The lower shell of a drone's motor pod has openings for a spray head. On the pods that carry none, a small cover must close them from below against dirt, insects and the hose. Datum: the centre of the four fixing holes, on the shell's flat underside, x outward.

- The fixing holes are for 3.5 × 13 mm tapping screws, at (±12.5, ±21.7), 12 mm deep.
- To be covered: a 12 mm opening at the centre and a 10 mm one at x 17.5.
- Drain holes of 5 mm at (0, ±42) and x -56 must stay open.
- A foot of the shell, 6 mm high, begins at x 34.5, with a 1 mm radius where it meets the underside.
- Water that comes down through the openings must get out.
- No load but brushing crops and knocks in handling.
- 40,000 a year.

With no load to carry, the guard is a shallow tray with 2 mm walls, moulded in glass-filled nylon, which takes knocks and the wet.

It is 59 mm long and 70 mm wide. That covers both openings and all four screws, ends 1.5 mm short of the foot at x 34.5 and stays clear of the drains at ±42 mm. The radius at the foot's root begins at x 33.65, and a rim at x 34 would ride on it by about 0.06 mm; at x 33, the rim clears it by 0.65 mm. Its inner corners are cut off. It is 6 mm deep, level with the foot, which shields its outer edge from crops. Its other edges stand 6 mm below the shell, as the foot's do, and may catch a stem. The sides slope inward toward the bottom, which also frees it from the mould.

The screws sit in wells, 7.8 mm wide for their heads, with a 2.5 mm floor near the shell. This keeps the heads within the tray's depth, and 10.5 mm of each screw reaches into its 12 mm hole. A 5 mm hole at x -15 lets water out. In the middle, it would lie straight below the 12 mm opening, and a hose from below would shoot through both into the pod. Where it is, 6.5 mm of closed shell lie between it and that opening. Insects that pass 5 mm can still get in there, as they can at the shell's own drains.

CAD program (CadQuery, mm):

```python
"""Pod guard. z points up, and the shell's underside, the datum, lies at z -30."""

from math import cos, radians, sin
import cadquery as cq

POD_WALL = 2
POD_FLOOR = -30
POD_FOOT = -36
GUARD = [(33, 35, 3), (-17, 35, 10), (-26, 22, 8)]  # under the front pods, where the rear ones carry the spray head's stalk
GUARD_DRAIN = -15  # aside from the shell's openings, so that no jet from below passes through both
WELL_FLOOR = 2.5
STALK_PCD = 50
Z = cq.Vector(0, 0, 1)


def polar(r, angle):
    return r * cos(radians(angle)), r * sin(radians(angle))


STALK_SCREWS = [polar(STALK_PCD / 2, a) for a in (60, 120, 240, 300)]


def outline(points, z):
    """A polygon at height z; the third number rounds each corner."""
    face = cq.Face.makeFromWires(cq.Wire.makePolygon([cq.Vector(x, y, 0) for x, y, _ in points], close=True))
    for x, y, r in points:
        corner = min(face.Vertices(), key=lambda v: (v.Center() - cq.Vector(x, y, 0)).Length)
        face = face.fillet2D(r, [corner])
    return face.outerWire().moved(cq.Location(cq.Vector(0, 0, z)))


def about_x(half):
    return half + [(x, -y, r) for x, y, r in half[::-1]]


def inset(points, by):
    """The polygon with every side moved inward."""
    out = []
    for a, p, b in zip(points[-1:] + points[:-1], points, points[1:] + points[:1]):
        u = cq.Vector(p[0] - a[0], p[1] - a[1], 0).normalized()
        v = cq.Vector(b[0] - p[0], b[1] - p[1], 0).normalized()
        step = Z.cross(u + v) * (by / (1 + u.dot(v)))
        out.append((p[0] + step.x, p[1] + step.y, max(p[2] - by, 0.3)))
    return out


def pod_section(half, z, by=0):
    return outline(inset(about_x(half), by), z)


def guard_body(wall):
    sections = [pod_section(GUARD, POD_FOOT + wall, wall + 1), pod_section(GUARD, POD_FLOOR, wall)]
    return cq.Workplane(obj=cq.Solid.makeLoft(sections, True))


def make_pod_guard():
    seat = POD_FLOOR - WELL_FLOOR
    drain = cq.Workplane("XY", origin=(GUARD_DRAIN, 0, POD_FOOT)).circle(5 / 2).extrude(POD_WALL)
    part = guard_body(0).cut(guard_body(POD_WALL)).cut(drain)
    for x, y in STALK_SCREWS:  # screw wells
        boss = cq.Solid.makeCone(11.4 / 2, 11 / 2, POD_FLOOR - POD_FOOT - 1, cq.Vector(x, y, POD_FOOT + 1), Z)
        well = cq.Solid.makeCone(7.8 / 2, 7.4 / 2, seat - POD_FOOT, cq.Vector(x, y, POD_FOOT), Z)
        hole = cq.Workplane("XY", origin=(x, y, seat)).circle(3.8 / 2).extrude(WELL_FLOOR)
        part = part.union(cq.Workplane(obj=boss)).cut(cq.Workplane(obj=well)).cut(hole)
    return part


result = make_pod_guard()
```
